- Stiffens the edge of a servo opening in a thin plastic wing or tail skin, and holds the servo's cover. Six per aircraft, 900 a year.
- Datum: the middle of the opening.
- The skin's opening is 77.2 x 71.2 mm; the part lies against the skin's inside.
- The cover is 76 x 70 mm and 1.6 mm thick. Four 2.2 mm tapping screws, 9.5 mm long, hold it on 66 x 58 mm.
- The servo and its supports stand on the cover and reach inward through a space of 53 x 61.2 mm.
- The pushrod pulls with up to 156 N along the 58 mm direction, 15 mm outside the cover's inner face.
- The cover comes off for service.

The pushrod's 156 N tips the cover: 156 × 15 / 58 gives 40 N on a pair of screws, 20 N each. Small tapping screws hold that in wood, but not in a thin skin.

I use 6 mm plywood, so a screw bites through the whole thickness after passing the 1.6 mm cover. Pilot holes of 1.6 mm keep the wood from splitting.

Outside, the frame is 92 × 84 mm. That laps the skin by 7.4 mm at two edges and 6.4 mm at the others, enough for a glue joint all round. The window of 56 × 62 mm lets the servo and its supports through. It leaves rims of 18 mm, which take all four screws, and of 11 mm at the other two edges. The outline has 8 mm corners. It is a flat profile, so laser cutting finishes it, pilot holes included.

The model, in CadQuery:

```python
"""Servo frame."""

import cadquery as cq

PLATE = 6
COVER_SCREWS = (66, 58)
BAY_WINDOW = (56, 62)
BAY_FRAME = (92, 84)


def grid(size, centre=(0, 0)):
    return [(centre[0] + i * size[0] / 2, centre[1] + j * size[1] / 2) for i in (-1, 1) for j in (-1, 1)]


def flat(size, thick, bores=(), radius=3, centre=(0, 0)):
    """A plate with rounded corners and holes (x, y, diameter)."""
    plate = (
        cq.Workplane("XY")
        .box(size[0], size[1], thick)
        .edges("|Z")
        .fillet(radius)
        .translate((centre[0], centre[1], 0))
    )
    for x, y, d in bores:
        plate = plate.cut(cq.Workplane("XY").center(x, y).circle(d / 2).extrude(thick, both=True))
    return plate


window = cq.Workplane("XY").box(*BAY_WINDOW, 2 * PLATE).edges("|Z").fillet(2)
frame = flat(BAY_FRAME, PLATE, [(x, y, 1.6) for x, y in grid(COVER_SCREWS)], 8).cut(window)

result = frame
```
